- Stops air passing a swinging vane, from either side, at 0.15 to 0.7 MPa.
- Carrier: a stainless shaft with a 13 mm hub and a vane 6 mm thick. The vane's tip is 12 mm from the axis. Hub and vane run from 1 to 21 mm behind the chamber's front wall. On both sides of the hub the shaft is 10 mm thick.
- Chamber: 28 mm bore, 22 mm long. The last 2 mm at each end narrow at 20°. It is split 8 mm from the front wall, with a 0.5 mm lead-in at 10° on both halves. The shaft leaves through a 10.2 mm hole in each end wall, countersunk to 10.8 mm.
- Stopper: fixed in the chamber, opposite the vane at mid-swing. Its own seal rubs on the 13 mm hub over the chamber's whole length, so the rubber on the hub's ends must be flush with the hub.
- The carrier is pushed in along its axis.
- The vane must start at 0.15 MPa, where it makes 0.25 N·m before all friction.
- Swing up to 190°, greased with lithium soap, 5 to 50 °C.
- One per unit, 3,000 a year.

Little torque is left at 0.15 MPa, so the rubber must be soft and touch over a narrow line. I choose nitrile of 60 Shore A, which suits the grease, and compression mould it straight onto the primed shaft. The bond leaves no second leak path.

A band 4.6 mm wide runs round the vane's three edges and stays 0.2 mm clear of the walls. Only a lip 0.6 mm wide touches. It is squeezed by 0.3 mm at the tip, 13% of the rubber's 2.3 mm there, and by 0.22 mm at each end, 18% of 1.22. A taller tip lip would drag more and could fold over at 0.7 MPa.

At each end of the hub the lip runs into a ring with the same 0.6 mm edge, which closes the path round the shaft. The corners follow the chamber's 20° taper, so they enter each half clear of its mouth and are squeezed gradually.

The part in build123d (millimetres):

```python
"""Vane seal."""

from collections import namedtuple
from math import cos, radians, sin, tan
from build123d import *

EDGE = 0.3
LEAST_DRAFT = 0.6
TABLE_ANGLE = 63.5  # from mid-stroke
VANE_ANGLE = 180 + TABLE_ANGLE
CHAMBER_R = 14
CHAMBER_LENGTH = 22
CHAMBER_AT = 22.5
HUB_R = 6.5
TAPER_ANGLE = 20
TAPER_LENGTH = 2
JOURNAL_R = 5
GLAND_WIDTH = 2
GLAND_LAND = 1
Bearing = namedtuple("Bearing", "bore_r split_r outer_r width")
REAR_BEARING = Bearing(3, 4.45, 7.5, 5)
REAR_GLAND_AT = CHAMBER_AT + CHAMBER_LENGTH + GLAND_LAND
REAR_BEARING_AT = REAR_GLAND_AT + GLAND_WIDTH + GLAND_LAND
END_FLOAT = 0.3  # on each side of the rear bearing's inner ring
SLIDE = 0.005  # on the radius: shaft g6, bearing seat H6
KEY_AT = 3.7
CLAMP_ANGLE = 360 - VANE_ANGLE  # from the vane to the flat on the shaft's nose
CLAMP_SLOT_WIDTH = 6.2
NOSE_FLAT = 4.5
NOSE_TIP_R = 4.1  # the cone on the shaft's nose leads it in
NOSE_CONE = 1.6
TAIL_FLAT = 2.5
SHAFT_FRONT = -24
FRONT_FLAT_END = KEY_AT + CLAMP_SLOT_WIDTH / 2 - CHAMBER_AT
FLAT_RUN_OUT = 2
SHAFT_SHOULDER = REAR_BEARING_AT - END_FLOAT - CHAMBER_AT
SHOULDER_R = 4.6
SHOULDER_CONE = 0.8
SHOULDER_ROOT = 0.2
SHAFT_SEAT_END = REAR_BEARING_AT + REAR_BEARING.width - CHAMBER_AT
SHAFT_TAIL_R = 2.95
REAR_FLAT_START = 33
SHAFT_REAR = 42.5
VANE_THICKNESS = 6
VANE_TIP = 12
VANE_ROOT = 6
RUBBER = 1
RUBBER_WIDTH = 4.6
RUBBER_GAP = 0.2
LIP_WIDTH = 0.6
LIP_SQUEEZE = 0.3  # 13%; a higher lip drags, and folds at 0.7 MPa
END_SQUEEZE = 0.22  # 18%
SHAFT_NOSE = [(NOSE_TIP_R, SHAFT_FRONT), (JOURNAL_R - SLIDE, SHAFT_FRONT + NOSE_CONE), (JOURNAL_R - SLIDE, RUBBER - EDGE), (JOURNAL_R + EDGE, RUBBER)]
SHAFT_TAIL = [(SHAFT_TAIL_R - EDGE, SHAFT_REAR), (SHAFT_TAIL_R, SHAFT_REAR - EDGE), (SHAFT_TAIL_R, SHAFT_SEAT_END + EDGE),
              (REAR_BEARING.bore_r - SLIDE, SHAFT_SEAT_END), (REAR_BEARING.bore_r - SLIDE, SHAFT_SHOULDER + SHOULDER_ROOT),
              (REAR_BEARING.bore_r + SHOULDER_ROOT, SHAFT_SHOULDER), (SHOULDER_R, SHAFT_SHOULDER), (JOURNAL_R - SLIDE, SHAFT_SHOULDER - SHOULDER_CONE),
              (JOURNAL_R - SLIDE, CHAMBER_LENGTH - RUBBER + EDGE), (JOURNAL_R + EDGE, CHAMBER_LENGTH - RUBBER)]


def polar(radius, angle):
    return radius * cos(radians(angle)), radius * sin(radians(angle))


def lean(height, angle=LEAST_DRAFT):
    """How far a drafted wall leans over its height."""
    return height * tan(radians(angle))


def half_section(*points):
    """A closed outline of (radius, z) points, to be revolved about Z."""
    with BuildSketch(Plane.XZ, mode=Mode.PRIVATE) as section:
        with BuildLine():
            Polyline(*points, close=True)
        make_face()
    return section.sketch


def flank(angle, distance, z=0):
    """A plane that looks away from the axis at that angle; its y runs along the axis."""
    return Plane((*polar(distance, angle), z), x_dir=(*polar(1, angle + 90), 0), z_dir=(*polar(1, angle), 0))


def chamber_section(radial, axial):
    """The chamber's half section about its middle, grown by so much."""
    r, straight, end = CHAMBER_R + radial, CHAMBER_LENGTH / 2 - TAPER_LENGTH, CHAMBER_LENGTH / 2 + axial
    upper = [(r, straight), (r - lean(end - straight, TAPER_ANGLE), end), (0, end)]
    return half_section(*upper, *[(x, -z) for x, z in upper[::-1]])


def vane_section():
    with BuildSketch(mode=Mode.PRIVATE) as section:
        Circle(HUB_R)
        Rectangle(VANE_TIP, VANE_THICKNESS, align=(Align.MIN, Align.CENTER))
        fillet(section.vertices().filter_by_position(Axis.X, HUB_R / 2, HUB_R), VANE_ROOT)
    return section.sketch


def make_vane_shaft():
    with BuildPart() as shaft:
        revolve(half_section((0, SHAFT_FRONT), *SHAFT_NOSE, *SHAFT_TAIL[::-1], (0, SHAFT_REAR)), Axis.Z)
        extrude(Pos(0, 0, RUBBER) * vane_section(), CHAMBER_LENGTH - 2 * RUBBER)
        # The flat on the nose runs out in a radius; the one on the tail ends square
        with BuildSketch(flank(CLAMP_ANGLE - 90, 0)):
            with Locations((NOSE_FLAT, FRONT_FLAT_END + FLAT_RUN_OUT)):
                RectangleRounded(2 * JOURNAL_R, -SHAFT_FRONT, FLAT_RUN_OUT, align=(Align.MIN, Align.MAX))
        extrude(amount=JOURNAL_R, both=True, mode=Mode.SUBTRACT)
        with BuildSketch(flank(180, TAIL_FLAT, REAR_FLAT_START)):
            Rectangle(2 * JOURNAL_R, SHAFT_REAR - REAR_FLAT_START, align=(Align.CENTER, Align.MIN))
        extrude(amount=JOURNAL_R, mode=Mode.SUBTRACT)
    return shaft.part


def vane_blade(width, radial, axial):
    """A slice of the grown chamber, along the vane."""
    with BuildPart(mode=Mode.PRIVATE) as blade:
        Box(2 * CHAMBER_R, width, 2 * CHAMBER_LENGTH, align=(Align.MIN, Align.CENTER, Align.CENTER))
        revolve(Rot(0, 0, 180) * chamber_section(radial, axial), Axis.Z, mode=Mode.INTERSECT)
    return blade.part


shaft = make_vane_shaft()
with BuildPart() as seal:
    # A band round the vane's three edges, and on it the lip that wipes the chamber
    with Locations((0, 0, CHAMBER_LENGTH / 2)):
        add(vane_blade(RUBBER_WIDTH, -RUBBER_GAP, -RUBBER_GAP))
        add(vane_blade(LIP_WIDTH, LIP_SQUEEZE, END_SQUEEZE))
    # A ring on each end of the hub, with a lip round its edge
    for z, way in ((RUBBER, -1), (CHAMBER_LENGTH - RUBBER, 1)):
        with BuildSketch(Plane.XY.offset(z)):
            Circle(HUB_R)
        extrude(amount=way * (RUBBER - RUBBER_GAP))
        with BuildSketch(Plane.XY.offset(z)):
            Circle(HUB_R)
            Circle(HUB_R - LIP_WIDTH, mode=Mode.SUBTRACT)
        extrude(amount=way * (RUBBER + END_SQUEEZE))
    add(shaft, mode=Mode.SUBTRACT)

result = seal.part
```
